A sloping roller lane rests its lower end on two of these upright supports. Datum is the lane's lower end, at the height of the stand's upper rail slot. A second rail lies on the first, with its slot 40 mm higher, and ends 50 mm past the datum; both take M6 slot nuts anywhere along their length, and the part stands against their inner faces. The lane's side channel, 2 mm sheet, has its underside 135 mm up at the datum and rises at 13.5°. An upright link joins the two, with an M6 screw into this part at 28 mm along and 118 mm up. A table ends 2 mm before the datum. Lane and cartons bring about 65 N to each support, and someone may lean on it with 300 N. That makes 200 a year.

All the interfaces lie in one upright plane, so a flat plate is enough. I laser cut it from 4 mm S235 and zinc plate it. There is nothing to fold.

Its upper edge follows the channel's 13.5° slope over 238 mm, so the channel rests along a line instead of on a screw. At 4 mm the edge is twice as thick as the sheet that stands on it. It also gives the link's M6 screw four turns.

Two 6.6 mm holes, 160 mm apart, meet the lower slot, and a third meets the upper one. The plate thereby also ties the two rails together. Three screws in two slots keep it from turning when somebody leans on the lane.

It starts 2 mm past the datum, which leaves 4 mm to the table. The outer corners are rounded to 3 mm. A 44 mm hole lies in the upper half.

The model, in FreeCAD:

```python
"""Saddle. Ties the table rail to the upper rail, and carries the channel's lower end.

x runs from the table's middle, y is the height above the floor; the brief's datum lies at x = 260, y = 770.
"""

from math import cos, radians, tan
import FreeCAD as App
import Part
from FreeCAD import Vector

CLEARANCE = {3: 3.4, 4: 4.5, 5: 5.5, 6: 6.6, 8: 9}
INFEED_SLOPE = 13.5
INFEED_X, INFEED_Z = 260, 975  # lower end of the channels' top edge
CHANNEL_H = 68
PROFILE = 40
STAND_RAIL_ZS = (150, 770)  # heights of the slots in the stand's lower and upper rails
STAND_DECK = STAND_RAIL_ZS[1] + PROFILE / 2
SADDLE_T, SADDLE_XS, SADDLE_EYE = 4, (262, 500), (44, 435, 917)
LINK_X = 288
LINK_ZS = (888, 932)
SADDLE_BOLTS = [(300, STAND_RAIL_ZS[1]), (460, STAND_RAIL_ZS[1]), (LINK_X, STAND_DECK + PROFILE / 2)]


def drill(x, y, d):
    """A cutter for a hole through the plate."""
    return Part.makeCylinder(d / 2, SADDLE_T + 2, Vector(x, y, -SADDLE_T / 2 - 1))


SADDLE_HOLES = [(LINK_X, LINK_ZS[0], 6)]  # tapped M6, through

def under(x):
    return INFEED_Z + (x - INFEED_X) * tan(radians(INFEED_SLOPE)) - CHANNEL_H / cos(radians(INFEED_SLOPE))

(near, far), low = SADDLE_XS, STAND_DECK - PROFILE
points = [(near, low), (far, low), (far, under(far)), (near, under(near))]
outline = Part.makePolygon([Vector(x, y, -SADDLE_T / 2) for x, y in points + points[:1]])
saddle = Part.Face(outline).extrude(Vector(0, 0, SADDLE_T))
saddle = saddle.makeFillet(3, [e for e in saddle.Edges if e.BoundBox.ZLength > SADDLE_T / 2])

tools = [drill(SADDLE_EYE[1], SADDLE_EYE[2], SADDLE_EYE[0])]
tools += [drill(x, y, CLEARANCE[6]) for x, y in SADDLE_BOLTS]
tools += [drill(x, y, d) for x, y, d in SADDLE_HOLES]

result = saddle.cut(tools)
Part.show(result)
```
